- Takes current from wires inside a power module to a circuit board above. One design must suit every place on a 3.81 mm grid.
- Datum: the frame's plastic ledge (z = 0) and the solder hole's axis.
- Frame slot on the axis: 2.7 x 0.9 mm at z = 7.5, narrowing downwards by 0.5° a side; its top 1.2 mm is 3 mm wide. It opens inward through a 1.9 mm throat with the same draft.
- Ledge pocket: 2.94 mm wide, 0.6 mm deep, 1.5 to 4.3 mm inward.
- Lid: underside at z = 7.5, top at 10.3, slot 2.3 x 1.1 mm at its narrowest.
- Board: underside at z = 11.5, 1.6 mm thick, 1.8 mm hole.
- Up to three 0.5 mm aluminium wires are ultrasonically bonded 3 mm inward of the axis; that spot must not move.
- 35 A; handling pulls upward.
- 4.6 million a year.

At 4.6 million a year this is progressive-die work: 0.8 mm copper strip, one bend, then tin plating on the tip alone for the solder joint. The foot stays bare copper, as soft tin would spoil the ultrasonic bonds.

The foot is 3 mm wide, 0.06 mm more than its pocket, so the plastic grips it during bonding. Three wires at 0.8 mm pitch cover 2.1 mm of it. The neck narrows to 1.7 mm to pass the throat, and bends at 0.65 mm inside radius.

Two barbs, 2.75 and 2.85 mm wide, exceed the slot by about 0.12 and 0.19 mm. The upper is wider, so it bites plastic that the lower has not cut. Both taper below and are square on top: easy in, hard out. Above them a 2.9 mm stop ends level with the lid's underside, and the lid's 2.3 mm slot cannot pass over it.

The 1.15 x 0.8 mm tip measures 1.4 mm across corners, leaving 0.2 mm a side in the hole. It ends 3.5 mm above the board's underside. At 35 A its 4.8 mm length makes 35² x 0.00009 = 0.11 W.

CAD program (build123d, mm):

```python
"""Pin."""

from build123d import *

LEDGE_Z = 5.5
DECK_Z = 13
TIP_Z = 20.5
PIN_T, TIP_W, POINT_W, POINT_L = 0.8, 1.15, 0.8, 1.2
SHOULDER_W, SHOULDER_Z, SHOULDER_CHAMFER = 2.1, 15.7, 0.2
STOP_W, STOP_Z = 2.9, 12  # the lid lies on this widening
BLADE_W, BARB_L = 2.5, 1
BARBS = (2.75, 9.1), (2.85, 10.6)  # width and height: the lower bites 0.06 a side, the upper 0.1
NECK_W, NECK_H, BEND_R = 1.7, 2.2, 0.65
FOOT_W, FOOT_FROM, FOOT_TO = 3, 1.7, 4.3


def level(z):
    return Plane.XY.offset(z)


def blade_edge():
    """Half width and height of the pin's upright, from neck to point."""
    edge = [(NECK_W, LEDGE_Z + NECK_H), (BLADE_W, LEDGE_Z + NECK_H)]
    for width, z in BARBS:
        edge += [(BLADE_W, z - BARB_L), (width, z - BARB_L / 2), (width, z), (BLADE_W, z)]
    edge += [(BLADE_W, STOP_Z), (STOP_W, STOP_Z), (STOP_W, DECK_Z), (SHOULDER_W, DECK_Z),
             (SHOULDER_W, SHOULDER_Z - SHOULDER_CHAMFER), (SHOULDER_W - 2 * SHOULDER_CHAMFER, SHOULDER_Z),
             (TIP_W, SHOULDER_Z), (TIP_W, TIP_Z - POINT_L), (POINT_W, TIP_Z)]
    return [(w / 2, z - LEDGE_Z) for w, z in edge]


with BuildPart() as pin:
    with BuildSketch(Plane.XZ):
        Polygon(*blade_edge(), *[(-x, z) for x, z in reversed(blade_edge())], align=None)
    extrude(amount=PIN_T / 2, both=True)
    with BuildLine(Plane.YZ):
        FilletPolyline((0, NECK_H), (0, PIN_T / 2), (FOOT_FROM, PIN_T / 2), radius=BEND_R + PIN_T / 2)
    with BuildSketch(level(NECK_H)):
        Rectangle(NECK_W, PIN_T)
    sweep()
    with Locations((0, FOOT_FROM)):
        Box(FOOT_W, FOOT_TO - FOOT_FROM, PIN_T, align=(Align.CENTER, Align.MIN, Align.MIN))

result = pin.part
```
